A robot's left thigh is a hollow limb in two halves that meet on its middle plane. This is the inboard half, which carries the knee drive. Depths count inboard from the middle plane, heights from the hip axis.

- Knee drive on the hip axis: case Ø107, its flange against this part at depth 28, with eight M4 threads and four 5 mm dowels on a 116 mm circle. Torque there: 580 N m.
- Knee axle Ø15, 400 mm below, fixed in this half; load 12.7 kN.
- The shin reaches depth 18, plus a Ø30 × 1.5 mm thrust washer. It swings from −15° to 117° and needs a firm stop just beyond.
- Crank and rod between the halves need 16 mm of depth; a 3.5 mm cable runs beside them.
- The outboard half is screwed on from outside with M4.
- The thigh's inner cover has two pegs, which need Ø7.5 holes in the side: 36 mm ahead of the hip axis and 110 mm below it, and 34 mm ahead and 250 mm below.
- Low mass matters. 150 a year.

Split on the middle plane, the thigh becomes two open trays that a mill reaches in two clampings. 7075 plate gives the strength for the knee at low mass, and it is anodised.

Metal follows the load. Round the drive the floor is 6 mm thick, bored 107.08 mm, with the screw heads inside and the dowels taking the torque. So that all four share it, their holes are finish-reamed through this half and the drive's flange once the two are screwed together, and the pair is marked and kept together. Further down it thins to 2.7 mm within a 3.5 mm wall. At the knee it becomes a solid cheek 9.5 mm thick. After the recesses for washer and axle head, 6.85 mm bear on the axle: 12,700/(15 × 6.85) = 124 MPa.

The back wall ends in a face cut at 117.5°, on which the folded shin lands flat. Nine bosses round the edge are tapped M4, so the two trays close into a stiff box.

The model, in CadQuery:

```python
"""Left inner thigh. X forward, Y outboard, Z up, from the hip axis at the middle plane: depths inboard are negative Y."""

import math
import cadquery as cq

THIGH = 400
SLIP = 0.04
END_PLAY = 0.05
CORNER = 4.2  # inside corners of pockets, for an 8 mm cutter
PEG_HOLE = 7.5

KNEE_D = 107
KNEE_FLANGE_CIRCLE = 116
KNEE_FLANGE_GRIP = 6
THIGH_HALF, THIGH_WALL, THIGH_FLOOR, THIGH_CHEEK, THIGH_EDGE = 28, 3.5, 25.3, 18.5, 4
KNEE_NOSE = 56
NOSE_END = -435
KNEE_STOP = 117 + 0.5  # the folded shin lies flat on the end of the thigh's back wall, before the rod can touch the axle
THIGH_ARCS = [(0, 0, 66), (-136, -150, -120), (-216, -290, -200), (0, -THIGH, 26), (38, -430, 8), (0, -THIGH, KNEE_NOSE)]
KNEE_CHEEK = 40  # the cheeks are solid up to so far above the axle
THIGH_BOSSES = [(0, 60), (-60, 0), (60, 0), (58, -70), (56, -150), (54, -230), (52, -305), (-10, -165), (-10, -245)]
KNEE_AXLE = 15
KNEE_THRUST = (30, 1.5)
KNEE_END = (18, 1.6)
KNEE_SLOT = (11, -352, -348)  # in the front of the thigh: half width, from z, to z
THIGH_PEGS = [(36, -110), (34, -250)]
SHIN_HALF = 18
SHIN_BACK = 18


def box(u0, u1, v0, v1):
    return cq.Wire.makePolygon([cq.Vector(*p) for p in ((u0, v0), (u1, v0), (u1, v1), (u0, v1))], close=True)


def wrap(arcs, inset=0.0):
    """Arcs (u, v, radius) joined by tangents, anticlockwise; a negative radius is a hollow."""
    arcs = [(u, v, r - inset) for u, v, r in arcs]
    normals = [
        math.atan2(vb - va, ub - ua) - math.acos((ra - rb) / math.hypot(ub - ua, vb - va))
        for (ua, va, ra), (ub, vb, rb) in zip(arcs, arcs[1:] + arcs[:1])
    ]

    def on(arc, angle):
        u, v, r = arc
        return u + r * math.cos(angle), v + r * math.sin(angle)

    path = cq.Workplane("XY").moveTo(*on(arcs[0], normals[-1]))
    for k, arc in enumerate(arcs):
        sweep = (normals[k] - normals[k - 1]) % math.copysign(math.tau, arc[2])
        path = path.threePointArc(on(arc, normals[k - 1] + sweep / 2), on(arc, normals[k]))
        path = path.lineTo(*on(arcs[(k + 1) % len(arcs)], normals[k]))
    return path.close().val()


def pocket(region, *islands, radius=CORNER):
    """The region less its islands, with the cutter's radius in the corners where they meet."""
    sketch = cq.Sketch().face(region)
    for island in islands:
        sketch = sketch.face(island, mode="s")
    drawn = [v.Center() for wire in (region, *islands) for v in wire.Vertices()]
    return (
        sketch.clean()
        .vertices()
        .filter(lambda v: all((v.Center() - p).Length > 1e-4 for p in drawn))
        .fillet(radius)
        .reset()
    )


def pad(sketch, depth):
    """Extrudes a sketch of x, z inboard from the middle plane."""
    return cq.Workplane("XZ").placeSketch(sketch).extrude(depth)


def discs(d, centres, depth=THIGH_HALF):
    return cq.Workplane("XZ").pushPoints(centres).circle(d / 2).extrude(depth)


part = pad(cq.Sketch().face(wrap(THIGH_ARCS)), THIGH_HALF)
part = part.faces("<Y").edges().chamfer(THIGH_EDGE)

room = wrap(THIGH_ARCS, THIGH_WALL)
lands = [cq.Wire.makeCircle(11 / 2, cq.Vector(x, z, 0), cq.Vector(0, 0, 1)) for x, z in THIGH_BOSSES]
cheeks = box(-99, 99, -499, KNEE_CHEEK - THIGH)
part = part.cut(pad(pocket(room, *lands), THIGH_CHEEK))
part = part.cut(pad(pocket(room, *lands, cheeks), THIGH_HALF - KNEE_FLANGE_GRIP))
part = part.cut(
    cq.Workplane("XZ")
    .polyline([(-60, -375), (20, -375), (20, -422), (41, -422), (41, NOSE_END), (80, NOSE_END), (80, -460), (-60, -460)])
    .close()
    .extrude(THIGH_CHEEK)
)
# this face and the nose's end stop the knee
part = part.cut(
    cq.Workplane("XZ", origin=(0, 0, -THIGH))
    .transformed(rotate=(0, 0, -KNEE_STOP))
    .moveTo(-SHIN_BACK / 2, -30)
    .rect(SHIN_BACK, 60)
    .extrude(THIGH_CHEEK)
)
part = part.cut(pad(cq.Sketch().face(box(40, 99, *KNEE_SLOT[1:])), KNEE_SLOT[0]))
part = part.cut(pad(pocket(room, *lands, cheeks, box(-99, 99, -84, 99)), THIGH_FLOOR))

# knee drive: its seat, screws and dowels
part = part.cut(discs(KNEE_D + 2 * SLIP, [(0, 0)]))
part = part.cut(
    cq.Workplane("XZ", origin=(0, KNEE_FLANGE_GRIP - THIGH_HALF, 0))
    .polarArray(KNEE_FLANGE_CIRCLE / 2, 22.5, 360, 8)
    .circle(4.5 / 2)
    .extrude(KNEE_FLANGE_GRIP)
)
part = part.cut(
    cq.Workplane("XZ").polarArray(KNEE_FLANGE_CIRCLE / 2, 45, 360, 4).circle(5 / 2).extrude(THIGH_HALF)
)

# blind M4 threads in the bosses
d, pitch, length, grip = 4, 0.7, 16, 8
core, end = d - pitch, grip - length - 2 * pitch
tapped = (
    cq.Workplane("XY")
    .polyline([
        (0, 0), (d / 2, 0), (d / 2, end), (core / 2, end), (core / 2, end - 2 * pitch),
        (0, end - 2 * pitch - core / 2 / math.tan(math.radians(59))),
    ])
    .close()
    .revolve(360, (0, 0, 0), (0, 1, 0))
)
for x, z in THIGH_BOSSES:
    part = part.cut(tapped.translate((x, 0, z)))

# knee axle, its thrust washer and the seat of its end
part = part.cut(discs(KNEE_AXLE, [(0, -THIGH)]))
part = part.cut(discs(KNEE_THRUST[0] + 0.5, [(0, -THIGH)], SHIN_HALF + END_PLAY + KNEE_THRUST[1]))
part = part.cut(
    cq.Workplane("XZ", origin=(0, KNEE_END[1] - THIGH_HALF, -THIGH))
    .circle((KNEE_END[0] + 0.5) / 2)
    .extrude(KNEE_END[1])
)
part = part.cut(discs(PEG_HOLE, THIGH_PEGS))

result = part
```
